The tail of a child's pen needs a closed, smooth end through which its tether leaves. The barrel ends square, 8.7 mm outside with a 6.8 mm bore. The tether is a 2.4 mm braided cord with a 6.4 mm knot inside the bore, and a child may tug it with 90 N; 200,000 pens are made a year.

A tug on the cord pulls the knot against this cap from inside, so the joint with the barrel has to carry all of it. I use a plug 6.7 mm thick and 5 mm long, cemented in the bore with 0.05 mm a side. The shear is 90 / (π × 6.7 × 5) = 0.86 MPa, to be proved by a pull test.

The hole is 3 mm, easy for the 2.4 mm cord and less than half the knot's width. It opens to about 3.2 mm at the outside, where its edge is rounded so that it does not fray the braid.

Outside, the cap continues the barrel's 8.7 mm for 2.5 mm and is rounded with R2. It is injection moulded in ABS, so that it can be cemented to a barrel of the same plastic.

The model, in CadQuery:

```python
"""Pen cap. The round end of the pen, with a plug on which the cord's knot bears."""

import cadquery as cq

CORD_HOLE_D = 3
TAIL_D = 8.7
TAIL_R = 2
CAP_L = 2.5
BORE_D = 6.8
PLUG_L = 5
CEMENT = 0.05

hole, plug = CORD_HOLE_D / 2, BORE_D / 2 - CEMENT

result = (
    cq.Workplane("XZ")
    .polyline([(hole, -PLUG_L), (plug - 0.05, -PLUG_L), (plug, 0), (TAIL_D / 2, 0), (TAIL_D / 2 - 0.15, CAP_L),
               (hole + 0.1, CAP_L)])
    .close()
    .revolve(360, (0, 0, 0), (0, 1, 0))
    .faces(">Z").edges(cq.selectors.RadiusNthSelector(-1)).fillet(TAIL_R)
    .faces(">Z").edges(cq.selectors.RadiusNthSelector(0)).fillet(0.4)
)
```
